- Holds an exoskeleton's heel bracket to the wearer's boot, round heel and instep.
- Datum: ankle axis; x forward, z up.
- The bracket's two sides stand 93 mm apart inside. Each has an M4 screw for the strap at x −3, z −28.
- The boot is up to 80 mm wide at the heel.
- A side-release buckle for 25 mm webbing lies on the outer side, centred at x 52, z −28. Its two bars are 4 mm thick and stand 22.5 mm to each side of its middle.
- One end is fixed to the buckle for good; the wearer pulls the other to tighten.
- Load: 150 N when the foot is lifted against a hand.
- It meets dirt and splashes near the floor. Ten a year.

The buckle sets the width: 25 mm nylon webbing, 1.5 mm thick. Two layers leave 90 mm between the bracket's sides, enough for an 80 mm boot and the heads of the screws.

One length goes all the way round. It starts at the buckle, passes behind the heel, runs along the inner side and comes back over the instep. With its turns round both bars it is about 490 mm long.

Two 4.5 mm holes take the bracket's screws, one on each side, so the bracket can't slide along the strap. The ends are cut hot, which seals them against fraying.

The end that stays on the buckle has a 10 mm tail to sew down. The other has 30 mm to pull. That is short, but the boot's size changes little once the strap is set.

The model, in FreeCAD:

```python
"""Heel strap. Goes round the boot's heel and instep, and buckles on the outer side.
The origin lies on the strap's outer face at the inner side, at the brief's x 52, z -28. Here x points forward,
y runs across the webbing's width, and z points across the boot to the buckle."""

import FreeCAD as App
import Part
from FreeCAD import Vector

WEBBING = 1.5
CLEAR = {3: 3.4, 4: 4.5, 5: 5.5, 6: 6.6}
STRAP_W = 25
BELT_STRAP_W = 38
BUCKLE_BAR = 4
STRAP_TAIL = 30
SEWN_TAIL = 10
BUCKLE_REACH = {STRAP_W: 22.5, BELT_STRAP_W: 30}  # from its middle to each bar
HEEL_W = 101
HEEL_T = 4
HEEL_X = (-20, 14)
HEEL_SCREW_X = -3
HEEL_BUCKLE_X = 52
HEEL_STRAP_R = 30


def strip(thick, ahead, behind=None, start=0):
    """Section of a bent strip that lies on the x axis. From start it runs ahead, and behind (the same, if left out),
    by straights (a length) and bends (inside radius, degrees upward)."""
    edges = []
    for way, path in ((1, ahead), (-1, ahead if behind is None else behind)):
        low, high, heading = Vector(start, 0, 0), Vector(start, 0, thick), Vector(way, 0, 0)
        lows, highs = [], []
        for step in path:
            if isinstance(step, tuple):
                radius, angle = step
                up = (high - low) / thick
                centre = high + up * radius if angle > 0 else low - up * radius
                half = App.Rotation(Vector(0, -1, 0), way * angle / 2)
                turn = App.Rotation(Vector(0, -1, 0), way * angle)
                ends = [centre + turn.multVec(p - centre) for p in (low, high)]
                for side, p, q in zip((lows, highs), (low, high), ends):
                    side.append(Part.Arc(p, centre + half.multVec(p - centre), q).toShape())
                heading = turn.multVec(heading)
            else:
                ends = [p + heading * step for p in (low, high)]
                for side, p, q in zip((lows, highs), (low, high), ends):
                    side.append(Part.LineSegment(p, q).toShape())
            low, high = ends
        end = Part.LineSegment(low, high).toShape()
        # out along the low side and back along the high side, then the other way round behind
        out, back = (lows, highs) if way > 0 else (highs, lows)
        edges += out + [end] + back[::-1]
    return Part.Face(Part.Wire(edges))


BUCKLE_TURN = (BUCKLE_BAR / 2, -180)  # a strap's end goes round the buckle's bar

across = HEEL_W - 2 * (HEEL_T + WEBBING + HEEL_STRAP_R)
halves = [[run, (HEEL_STRAP_R, 90), across, (HEEL_STRAP_R, 90), run - BUCKLE_REACH[STRAP_W], BUCKLE_TURN, tail]
          for run, tail in ((40, STRAP_TAIL), (HEEL_BUCKLE_X - HEEL_X[0], SEWN_TAIL))]
section = strip(WEBBING, *halves).translated(Vector(0, -STRAP_W / 2, 0))
strap = section.extrude(Vector(0, STRAP_W, 0))
hole = Part.makeCylinder(CLEAR[4] / 2, HEEL_W, Vector(HEEL_SCREW_X - HEEL_BUCKLE_X, 0, 0))

result = strap.cut(hole).removeSplitter()
Part.show(result)
```
